- The turning face of a robot joint, on which the next link is bolted. Peak torque 738 N m.
- Datum: front face of the bearing's inner ring. Behind it is a steel ring with a 76 mm bore and M6 threads on an 88 mm circle, at 22.5° steps except at 45°. Its face lies at -0.2, and a 0.2 mm friction shim fills the gap.
- Screw heads on a 52 mm circle rise to 0 inside that bore.
- The link seats at +12 on a 0.2 mm friction shim. It has a 60 mm pilot bore, twelve M6 bolts into those threads, and a hole for a 5 mm dowel at 45°. The joint must hold together before the link is on.
- A lip seal runs at 110 mm diameter, from +3 to +8.
- A 30 mm tube with a 32.4 × 1.5 collar ends at +15.
- Also to attach: a cable clamp, two M2.5 on 42 mm at 200° and 340°; an M4 earth screw; a sensor lead, whose contacts need a 5 mm hole.
- 600 a year.

Bolted faces carry the torque by friction, so this is a solid disc of heat-treated 42CrMo4, turned, then drilled, tapped and reamed on the mill. It is 110 mm across, which is also the seal's track, and 11.8 mm thick, so that the shim brings the link to +12.

A short spigot of 75.97 mm centres it behind, and a pilot of 59.97 mm centres the link in front. The back is hollowed to +5.5, well clear of the screw heads.

Twelve of the holes on the 88 mm circle pass the link's bolts straight into the threads behind. Three more are counterbored for screws that hold the joint together while the link is off. The sixteenth place, at 45°, takes the dowel in a press fit.

The tube is bonded in a seat 8 mm long, with its collar sunk in a counterbore. Threads for clamp and earth and a 5 mm hole for the sensor's lead lie in the pilot, inside the link's bore.

The part in CadQuery (millimetres):

```python
"""Output flange 40. The brief's datum, the front face of the bearing's inner ring, lies at z = 20."""

import math
import cadquery as cq

FIT, BOND = 0.03, 0.04  # play of a pilot and of a bonded seat
FRICTION_SHIM = 0.2  # in each bolted face that carries a joint's torque
BOARD_SCREW_TURNS = (90, 200, 340)
PILOT_HEIGHT = 3

FRONT_Z = 20  # front face of the crossed roller bearing
OUTSIDE, SCREW_CIRCLE, THREAD, THICKNESS, PILOT = 110, 88, 6, 12, 60
CLEAR, HEAD = 6.6, 10
PLACES = 16
SENSOR_RADIUS = 38  # inner radius of the rim
TUBE = 30  # outside of the centre tube
DOWEL = 5
CLAMP_CIRCLE, CLAMP_THREAD = 42, 2.5
EARTH = 4  # thread of the earth stud

GAUGE_LEAD_HOLE = 5
CLAMP_TURNS, EARTH_TURN = BOARD_SCREW_TURNS[1:], 110
GAUGE_LEAD_TURN = 22.5


def circle_of(diameter, turns):
    """Places on a screw circle."""
    return [(diameter / 2 * math.cos(math.radians(a)), diameter / 2 * math.sin(math.radians(a))) for a in turns]


def evenly(count, start=0):
    return [start + 360 * k / count for k in range(count)]


def tight(d):
    """The reamed hole that a dowel is pressed into."""
    return d - (0.01 if d < 4 else 0.02)


# bolts that join the links, and screws that keep the module together
turns = evenly(PLACES, 45)
keepers = turns[::PLACES // 4]
bolts = [a for a in turns if a not in keepers]

output_z = FRONT_Z + THICKNESS
face = output_z - FRICTION_SHIM
top = output_z + PILOT_HEIGHT
tube_seat_z = FRONT_Z + THICKNESS / 2 - 0.5
spigot_z = FRONT_Z - 1.5
spigot, pilot, tube = SENSOR_RADIUS - FIT / 2, (PILOT - FIT) / 2, (TUBE + BOND) / 2
gauge_lead_radius = (TUBE + 3 + PILOT) / 4

# It clamps the bearing's inner ring, runs in the output seal, holds the centre tube and pilots the next link.
flange = (
    cq.Workplane("XY", origin=(0, 0, FRONT_Z))
    .circle(OUTSIDE / 2).extrude(face - FRONT_Z)
    .edges("<Z").chamfer(0.3)
    .edges(">Z").chamfer(0.6)
)
next_pilot = (
    cq.Workplane("XY", origin=(0, 0, FRONT_Z))
    .circle(pilot).extrude(top - FRONT_Z)
    .edges(">Z").chamfer(0.6)
)
rear_spigot = (
    cq.Workplane("XY", origin=(0, 0, spigot_z))
    .circle(spigot).extrude(FRONT_Z - spigot_z)
    .edges("<Z").chamfer(0.4)
)
recess = cq.Workplane("XY", origin=(0, 0, spigot_z)).circle(spigot - 2).extrude(tube_seat_z - spigot_z)

body = (
    flange.union(next_pilot).union(rear_spigot).cut(recess)
    .copyWorkplane(cq.Workplane("XY", origin=(0, 0, top)))
    .cboreHole(2 * tube, 2 * (tube + 1.5), 1.5)
)
body = body.edges("%CIRCLE").edges(cq.selectors.RadiusNthSelector(0)).edges(">Z").chamfer(0.3)

# In its face
body = (
    body.copyWorkplane(cq.Workplane("XY", origin=(0, 0, face)))
    .pushPoints(circle_of(SCREW_CIRCLE, bolts)).hole(CLEAR)
    .pushPoints(circle_of(SCREW_CIRCLE, keepers[1:])).cboreHole(CLEAR, HEAD + 0.5, THREAD + 0.5 - FRICTION_SHIM)
    .pushPoints(circle_of(SCREW_CIRCLE, keepers[:1])).hole(tight(DOWEL))
)

# and in its pilot those for the harness clamp, the earth stud and the gauge's lead
result = (
    body.copyWorkplane(cq.Workplane("XY", origin=(0, 0, top)))
    .pushPoints(circle_of(CLAMP_CIRCLE, CLAMP_TURNS)).hole(CLAMP_THREAD)
    .pushPoints(circle_of(2 * gauge_lead_radius - 1, [EARTH_TURN])).hole(EARTH)
    .pushPoints(circle_of(2 * gauge_lead_radius, [GAUGE_LEAD_TURN])).hole(GAUGE_LEAD_HOLE)
)
```
